- Holds an equipment deck at a set height over the bracket below it, round each fixing screw.
- The deck is 6 mm thick with a reamed 10 mm hole. Its underside must stand 4 mm above the bracket's flat top.
- An M5 screw passes down the middle through a 3 mm sheet that lies on the deck, then through deck and pad into a nut in the bracket, and clamps with about 5 kN.
- The piece must stay on the deck when the deck is lifted off, and must not stand above the deck's top face.
- The nearest neighbouring screw is 32 mm away.
- Dry, indoors.
- 1,200 a year.

A loose washer would do the spacing, but it would fall off each time the deck is lifted. So the pad gets a spigot that is pressed into the deck from below.

The spigot is 10.03 mm in a 10 mm hole and tapers at its end to start straight. It is 5 mm long, so it stops 1 mm under the deck's top face and the clamping force goes through the deck, not the spigot.

The flange is 4 mm thick, which is the wanted gap, and 24 mm across. That leaves 8 mm to the next pad. Round the spigot it bears on the deck with about 370 mm², or 13 MPa at 5 kN, which aluminium carries easily.

All of this is round and opens to one end, so the pad is turned from rod in one chucking and parted off.

The model, in FreeCAD:

```python
"""Deck pad."""

import FreeCAD as App
import Part
from FreeCAD import Vector

PAD_D, PAD_T, PAD_SPIGOT = 24, 4, (10, 5)  # the spigot is pressed into the deck
CLEARANCE = {3: 3.4, 4: 4.5, 5: 5.5, 6: 6.6}
STUB_FIT = 0.03  # a stub or spigot is this much over its bore


def section(profile):
    """Half of a turned piece, from (radius, z) corners taken anticlockwise."""
    points = [Vector(r, 0, z) for r, z in profile]
    return Part.Face(Part.makePolygon(points + points[:1]))


PAD_PROFILE = [
    (CLEARANCE[5] / 2, -PAD_T),
    (PAD_D / 2, -PAD_T),
    (PAD_D / 2, 0),
    ((PAD_SPIGOT[0] + STUB_FIT) / 2, 0),
    ((PAD_SPIGOT[0] + STUB_FIT) / 2, PAD_SPIGOT[1] - 0.5),
    (PAD_SPIGOT[0] / 2 - 0.5, PAD_SPIGOT[1]),
    (CLEARANCE[5] / 2, PAD_SPIGOT[1]),
]

result = section(PAD_PROFILE).revolve(Vector(0, 0, 0), Vector(0, 0, 1), 360)
Part.show(result)
```
